A drone's hollow side beam is bolted to a cast ear by M6 button-head screws, and each screw needs a part that carries its clamping force and fixes the beam's position against shear of up to 2.4 kN. Measured from the face where beam and ear meet, the ear has a 9 mm reamed hole 3 mm deep, then 6.2 mm clearance; the beam is 25 mm wide with 2 mm walls, a 9 mm reamed hole in the wall at the ear and a 12.2 mm hole in the far wall, through which the part goes in. It works outdoors among fertiliser dust, and 128,000 are needed a year.

If the screw clamped both walls, it would crush the hollow beam. The sleeve therefore passes the far wall freely at 12 mm diameter, and its shoulder presses only the near wall against the ear. The screw head bears on the sleeve's end, 3 mm proud of the beam.

An 8.96 mm nose goes through the 9 mm hole and 2.2 mm into the ear. It stops 0.8 mm short of the hole's floor, so the shoulder always seats first. With a 6.2 mm bore the nose has 33 mm² of section; 2.4 kN gives 73 MPa in shear, which 6061-T6 carries. A 0.4 mm chamfer leads it in.

All diameters share one axis, so the sleeve is turned from drawn bar. It is left bare, because paint would spoil the fits.

The model, in FreeCAD:

```python
"""Dowel sleeve. z = 0 is the end under the screw head, and the nose points down; beam and ear meet at z = -28."""

import FreeCAD as App
import Part
from FreeCAD import Vector

SIDE_W = 25
SIDE_WALL = 2
SLEEVE_D = 12
SLEEVE_PROUD = 3
DOWEL_D = 9
DOWEL_DEEP = 2.2


def turned(profile):
    """A profile of (radius, z) revolved about z."""
    points = [Vector(r, 0, z) for r, z in profile]
    face = Part.Face(Part.makePolygon(points + points[:1]))
    return face.revolve(Vector(0, 0, 0), Vector(0, 0, 1), 360)


SLEEVE_BORE, SLEEVE_SHOULDER, SLEEVE_TIP = 6.2, SIDE_WALL - SIDE_W - SLEEVE_PROUD, -SIDE_W - SLEEVE_PROUD - DOWEL_DEEP
SLEEVE_NOSE = [(DOWEL_D / 2 - 0.42, SLEEVE_TIP), (DOWEL_D / 2 - 0.02, SLEEVE_TIP + 0.4), (DOWEL_D / 2 - 0.02, SLEEVE_SHOULDER), (SLEEVE_D / 2, SLEEVE_SHOULDER)]

result = turned([(SLEEVE_BORE / 2, SLEEVE_TIP), *SLEEVE_NOSE, (SLEEVE_D / 2, 0), (SLEEVE_BORE / 2, 0)])
Part.show(result)
```
